Last gear before the wheel in a toy car. It turns the axle at about 360 rpm under load, in light grease. All distances run outward from the inner bearing wall.

- Driving gear: a PA6 idler of 22 teeth, module 0.5, 20 degrees, shift −0.1, its teeth from 4.25 to 7.45 mm, its axis 11.4 mm away. An 8-tooth pinion drives it, and the axle must turn at a third of that pinion's speed.
- Axle: 2 mm steel, with a knurl 0.05 mm proud from 0.8 to 6.0 mm and a 3.4 mm collar from 6.55 to 7.6 mm. The gear goes on from the inner end and must stop by itself.
- Outer wall at 7.8 mm.
- The gear takes the axle's inward thrust against the bearing wall.
- Worst load: 152 N mm, when a child twists the wheel.
- 800,000 a year.

A third of the pinion's speed means 3 × 8 = 24 teeth, of the idler's module 0.5. A shift of −0.15 fits them to the 11.4 mm centre distance. Acetal runs well against the PA6 idler and moulds accurately.

The worst tooth force is 152 / 6 = 25 N. The toothed part is 3.3 mm wide and covers the idler's 3.2 mm, so the bending stress stays near 50 MPa.

The bore is 1.95 mm, so the knurl bites and carries the torque. A hub 4.2 mm across reaches inward to 0.2 mm from the bearing wall. It takes the thrust and gives the press a bore 6.35 mm long, enough to keep the gear square.

The outer face has a hollow 0.9 mm deep, and the axle's collar seats on its floor; that is the stop. A matching hollow on the inner side leaves a 1.5 mm web, so rim and web cool alike. The gate is in the outer hollow, clear of the collar.

The part in CadQuery (millimetres):

```python
"""Axle gear. The axle's collar seats on the floor of the outer hollow.

z runs outward from the hub's inner end, which lies 0.2 outward of the inner bearing wall.
"""

import math
import cadquery as cq

DRAFT = 1  # outer walls of mouldings
LEAD_IN = 0.3
WHEEL_MODULE = 0.5  # the gears that tie the front wheel to the rear one; they bear a hand's 10 N at a tyre
PRESSURE_ANGLE = 20
BACKLASH = 0.12
TIP_LAND = 0.15
DEDENDUM = 1.4  # in modules; the tips keep 0.09 off the roots with all play taken up
ROOT_ROUND = 0.5  # in modules: height of the round root
AXLE_GEAR = (24, WHEEL_MODULE, -0.15)
AXLE_GEAR_X = (6.4, 10.35, 13.65)  # hub, wheel, wheel; from the car's middle, 6.2 inward of the bearing wall's face
AXLE_GEAR_HUB_D = 4.2
GEAR_RIM = 1.2  # under the roots
WEB_SINK = (0.5, 0.9)  # the second is the depth of this gear's hollows; the gate lies down there, off the thrust faces
AXLE_D = 2
AXLE_PRESS = 0.05  # under the knurls, which stand 0.05 proud and carry the torque; they are rolled but not drawn


def tan(angle):
    return math.tan(math.radians(angle))


def polar(radius, angle):
    return radius * math.cos(math.radians(angle)), radius * math.sin(math.radians(angle))


def turned(points):
    """A solid of revolution about z from its half section."""
    return cq.Workplane("XZ").polyline(points).close().revolve(360, (0, 0), (0, 1))


def root_radius(count, module, shift):
    return module * (count / 2 + shift - DEDENDUM)


def teeth(plane, count, module, shift):
    """An involute spur gear with round roots and a tooth on +x; each flank is an arc through three points of the involute."""
    pitch, alpha, root = module * count / 2, math.radians(PRESSURE_ANGLE), root_radius(count, module, shift)
    base, foot, tip = pitch * math.cos(alpha), root + ROOT_ROUND * module, pitch + module * (shift + 1)
    thick = module * (math.pi / 2 + 2 * shift * math.tan(alpha)) - BACKLASH / 2

    def half(r):
        roll = math.acos(min(base / r, 1))
        return math.degrees(thick / (2 * pitch) + math.tan(alpha) - alpha - math.tan(roll) + roll)

    while 2 * tip * math.radians(half(tip)) < TIP_LAND:
        tip -= 0.01
    start = max(base, foot)
    flank = [start, start + 0.45 * (tip - start), tip]
    profile = plane.moveTo(*polar(start, -half(start)))
    for k in range(count):
        a, b = 360 * k / count, 360 * (k + 1) / count
        rise, fall = [polar(r, a - half(r)) for r in flank], [polar(r, a + half(r)) for r in flank[::-1]]
        profile = profile.threePointArc(*rise[1:]).lineTo(*fall[0]).threePointArc(*fall[1:])
        gap = [polar(start, a + half(start)), polar(root, (a + b) / 2), polar(start, b - half(start))]
        if start - foot > 0.05:  # the flanks run on straight below the base circle
            gap[0], gap[2] = polar(foot, a + half(start)), polar(foot, b - half(start))
            profile = profile.lineTo(*gap[0]).threePointArc(*gap[1:]).lineTo(*polar(start, b - half(start)))
        else:
            profile = profile.threePointArc(*gap[1:])
    return profile.close()


def web_radii(gear, hub_d):
    return hub_d / 2, root_radius(*gear) - GEAR_RIM


def web_recess(gear, hub_d, face, depth):
    """The hollow between hub and rim, from the wheel's face at this z to `depth` above it (below, if negative)."""
    (hub, rim), ease = web_radii(gear, hub_d), 0.15
    return turned([(hub, face), (rim, face), (rim - ease, face + depth), (hub + ease * bool(hub), face + depth)])


def bore_of(d, length, lead_in=0.15):
    r = d / 2
    return turned([(0, 0), (r + lead_in, 0), (r, lead_in), (r, length - lead_in), (r + lead_in, length), (0, length)])


_, wheel_from, wheel_to = (x - AXLE_GEAR_X[0] for x in AXLE_GEAR_X)
hub_r = AXLE_GEAR_HUB_D / 2
hub = turned([(0, 0), (hub_r - wheel_from * tan(DRAFT), 0), (hub_r, wheel_from), (0, wheel_from)])
wheel = teeth(cq.Workplane("XY", origin=(0, 0, wheel_from)), *AXLE_GEAR).extrude(wheel_to - wheel_from)

result = (
    hub.union(wheel)
    .cut(web_recess(AXLE_GEAR, AXLE_GEAR_HUB_D, wheel_from, WEB_SINK[1]))
    .cut(web_recess(AXLE_GEAR, 0, wheel_to, -WEB_SINK[1]))
    .cut(bore_of(AXLE_D - AXLE_PRESS, wheel_to - WEB_SINK[1], LEAD_IN))
)
```
